In the middle of a servo's gear train this pinion passes on 0.16 N m at stall and turns at up to 808 rpm, greased, on a fixed, hardened 1.5 mm pin. Its lower face stands on a plastic post at height 0; the wheel that drives it has a hub web from 0.1 to 1.9 and must be fixed to it, the 48-tooth, module 0.3 wheel that it drives, shifted -0.4, lies at 9 mm centres from 2.2 to 4.2, and a brass thrust face sits at 4.6. It needs 0.15 mm of end float; the yearly number is 100,000, and our grinders cannot enter so small a bore.

At 9 mm centres the driven wheel leaves 12 teeth for this one, shifted out by 0.4 module to match and to avoid undercut. They pass on 90 N over 2 mm of face, about 500 MPa at the root, which asks for hardened steel; 42CrMo4 hobs well before it is hardened.

One toothed bar does both jobs. The lowest 1.9 mm is turned down from 4.4 to 3.8 mm over the tips and pressed into a matching hole in the driving wheel, so the teeth carry the torque. The step above it is the wheel's stop. The rest keeps full teeth to 4.45 mm, which gives the end float.

The bore is reamed to 1.53 mm before hardening, 0.03 mm over the pin, and leaves 0.8 mm of steel under the roots. Averaged over its length, the pressure on the pin is 90 / (1.5 x 4.45), about 13 MPa.

The model, in build123d:

```python
"""Pinion B."""

import math
from functools import cache
from build123d import *

EDGE_R = 0.2
LEAD_IN = 0.3
PIN_BOSS_Z = 36.5
STAGE_3 = (0.3, 12, 48)  # module, teeth of this pinion, teeth of the wheel that it drives
PRESSURE_ANGLE, SHIFT, BACKLASH = 20, 0.4, 0.02  # pinions are shifted out, wheels in
END_FLOAT = 0.15  # of each gear, so that the case screws put no load on gears or bearings
GEAR_TOP = PIN_BOSS_Z - END_FLOAT
B_PINION_Z, B_STUB_L, B_STUB_D = 31.9, 1.9, 3.8
C_HUB_D = 4  # of the plain hub that a pinion may have above its teeth; this one has none
BORE_LEAD_IN = 0.1
REAR_PIN_D = 1.5
GEAR_PLAY = 0.03
LOW = (Align.CENTER, Align.CENTER, Align.MIN)


def tip_diameter(module, teeth, shift):
    return module * (teeth + 2 + 2 * shift)


def root_diameter(module, teeth, shift):
    return module * (teeth - 2.5 + 2 * shift)


def tooth_outline(module, teeth, shift, tip_d=None, root_d=None, thinner=0, root_r=0):
    """Involute teeth, the first on +X; tip_d tops them, root_d raises their roots, thinner takes a press fit off their flanks, and root_r rounds their roots."""
    alpha = math.radians(PRESSURE_ANGLE)
    base = module * teeth * math.cos(alpha) / 2
    tip = (tip_d or tip_diameter(module, teeth, shift)) / 2
    root = (root_d or root_diameter(module, teeth, shift)) / 2
    foot = max(base, root)
    thickness = module * (math.pi / 2 + 2 * shift * math.tan(alpha)) - BACKLASH - thinner

    def flank(radius, middle, side):
        roll = math.acos(min(base / radius, 1))
        turn = middle + side * (thickness / (module * teeth) + math.tan(alpha) - alpha - math.tan(roll) + roll)
        return radius * math.cos(turn), radius * math.sin(turn)

    pitch = 2 * math.pi / teeth
    with BuildSketch() as outline:
        with BuildLine():
            for middle in (k * pitch for k in range(teeth)):
                for side in (-1, 1):
                    ThreePointArc(*(flank(r, middle, side) for r in (foot, (foot + tip) / 2, tip)))
                    if root < foot:
                        Line(flank(root, middle, side), flank(foot, middle, side))
                RadiusArc(flank(tip, middle, -1), flank(tip, middle, 1), -tip)
                RadiusArc(flank(root, middle, 1), flank(root, middle + pitch, -1), -root)
        make_face()
        if root_r:
            fillet([v for v in outline.vertices() if math.hypot(v.X, v.Y) < root + 0.01], root_r)
    return outline.sketch


def turned(*corners):
    """A half section from (diameter, height) corners, to revolve about Z."""
    with BuildSketch(Plane.XZ) as section:
        with BuildLine():
            Polyline([(d / 2, z) for d, z in corners], close=True)
        make_face()
    return section.sketch


def pocket(d, mouth, floor, lead_in=LEAD_IN):
    """The half section of a round pocket with a chamfered mouth."""
    return turned((0, mouth), (d + 2 * lead_in, mouth), (d, mouth + math.copysign(lead_in, floor - mouth)), (d, floor), (0, floor))


def bore(section, x=0, y=0):
    """Cuts a revolved half section at (x, y) out of the piece that is being built."""
    revolve(Pos(x, y) * section, Axis((x, y, 0), (0, 0, 1)), mode=Mode.SUBTRACT)


def through_hole(d, length):
    """The half section of a reamed bore from z = 0 to length, with a lead-in at z = 0."""
    return pocket(d, 0, length, BORE_LEAD_IN)


def pinion(stage, teeth_l, length, pin_d, stub_d, stub_end, shoulder):
    """A pinion on z = 0. From stub_end to the shoulder its teeth are turned down to stub_d for its wheel; above them it may end in a plain hub"""
    module, teeth, _ = stage
    outside = tip_diameter(module, teeth, SHIFT) + 1
    with BuildPart() as gear:
        extrude(tooth_outline(module, teeth, SHIFT), teeth_l)
        bore(turned((stub_d - 2 * EDGE_R, stub_end), (stub_d, stub_end + math.copysign(EDGE_R, shoulder - stub_end)),
                    (stub_d, shoulder), (outside, shoulder), (outside, stub_end)))
        if length > teeth_l:
            Cylinder(C_HUB_D / 2, length, align=LOW)
        bore(through_hole(pin_d + GEAR_PLAY, length))
    return gear.part


@cache
def make_pinion_b():
    length = GEAR_TOP - B_PINION_Z
    return pinion(STAGE_3, length, length, REAR_PIN_D, B_STUB_D, 0, B_STUB_L)


result = make_pinion_b()
```
